An air cylinder above a spindle head must move a sliding sleeve below it by 25 mm in the opposite direction, through a lever on a fixed 10 mm pin with a bronze bush 14 mm outside and 20 long. Measured from that pivot, the cylinder's 10 mm fork pin, in a fork with a 10.1 gap, runs on a straight line 36 mm above, 12.5 to each side; the sleeve has an upright slot, 12.1 mm along the travel and 18.2 across, with walls from 33 to 43 mm below, and a shaft turns 49 mm below. The cylinder pushes with 240 N about 100 times an hour in greasy, dusty surroundings, the casting leaves a pocket 44 × 20.2 mm round the pivot, and 120 levers are needed a year.

Both ends run on straight lines while the lever swings 19 degrees each way, so each end needs sliding room. The lower end is a 12 mm round nose, 38.1 mm from the pivot. It moves between 36 and 38.1 below the pivot, always within the slot's walls and about 5 mm clear of the shaft. The upper end is an open slot 10.1 wide, along which the fork pin slides.

The neck above the nose is about 7 mm wide. A straight 12 mm bar, leaning 19 degrees, would reach 7.4 mm sideways at the slot's mouth, where there is 6.05.

The thickness of 9.9 leaves 0.2 in the fork. At full lean the nose pushes with about 270 N, and neck and fork tines stay below 50 MPa. Wear decides the material, not strength: I mill the lever from 42CrMo4, nitride it for the rubbing ends, and grind the 14 mm bore for the pressed bush.

The part in build123d (millimetres):

```python
"""Quill lever."""

import math
from build123d import *

X, Y, Z = Vector(1, 0, 0), Vector(0, 1, 0), Vector(0, 0, 1)
ADD, CUT = Mode.ADD, Mode.SUBTRACT
SIDES = (1, -1)
STROKE = 25
LEVER_RISE = 36
LEVER_T = 9.9


def about(middle, half):
    return middle - half, middle + half


WAYS = {"x": X, "y": Y, "z": Z}


def across(axis, at):
    """The sketch plane square to an axis: (y, z) for x, (x, z) for y, (x, y) for z."""
    return {"x": Plane.YZ.offset(at), "y": Plane.XZ.offset(-at), "z": Plane.XY.offset(at)}[axis]


def outline(plane, corners):
    """A sketch of corners (u, v), or (u, v, radius) where they are rounded."""
    points = [c[:2] for c in corners]
    clockwise = sum(a[0] * b[1] - a[1] * b[0] for a, b in zip(points, points[1:] + points[:1])) < 0
    with BuildSketch(plane, mode=Mode.PRIVATE) as sketch:
        Polygon(*(points[::-1] if clockwise else points), align=None)
        for u, v, radius in (c for c in corners if len(c) == 3 and c[2]):
            fillet(sketch.vertices().sort_by_distance((u, v, 0))[0], radius)
    return sketch.sketch


def oblong(us, vs, radius=0):
    return [(us[0], vs[0], radius), (us[1], vs[0], radius), (us[1], vs[1], radius), (us[0], vs[1], radius)]


def symmetric(half):
    """An outline from its right half."""
    return [*half, *[(-c[0], *c[1:]) for c in half[::-1]]]


def prism(axis, span, corners, mode=ADD):
    extrude(outline(across(axis, min(span)), corners), abs(span[1] - span[0]), dir=WAYS[axis], mode=mode)


def boss(axis, span, diameter, *centres, mode=ADD):
    with Locations(*[across(axis, sum(span) / 2).location * Pos(*c) for c in centres or [(0, 0)]]):
        Cylinder(diameter / 2, abs(span[1] - span[0]), mode=mode)


def bore(axis, span, diameter, *centres):
    boss(axis, span, diameter, *centres, mode=CUT)


arm = math.hypot(LEVER_RISE, STROKE / 2)
with BuildPart() as part:
    prism("y", about(0, LEVER_T / 2), symmetric([(3.2, -arm), (3.6, 12 - arm, 12), (13, 0, 20), (9.5, arm + 7, 2)]))
    boss("y", about(0, LEVER_T / 2), 12, (0, -arm))
    fillet([part.edges().filter_by(Axis.Y).sort_by_distance((s * 3.4, 0, 5 - arm))[0] for s in SIDES], 4.5)
    bore("y", about(0, 5), 14)
    prism("y", about(0, 5), oblong(about(0, 5.05), (LEVER_RISE - 6, arm + 20), 4.5), CUT)

result = part.part
```
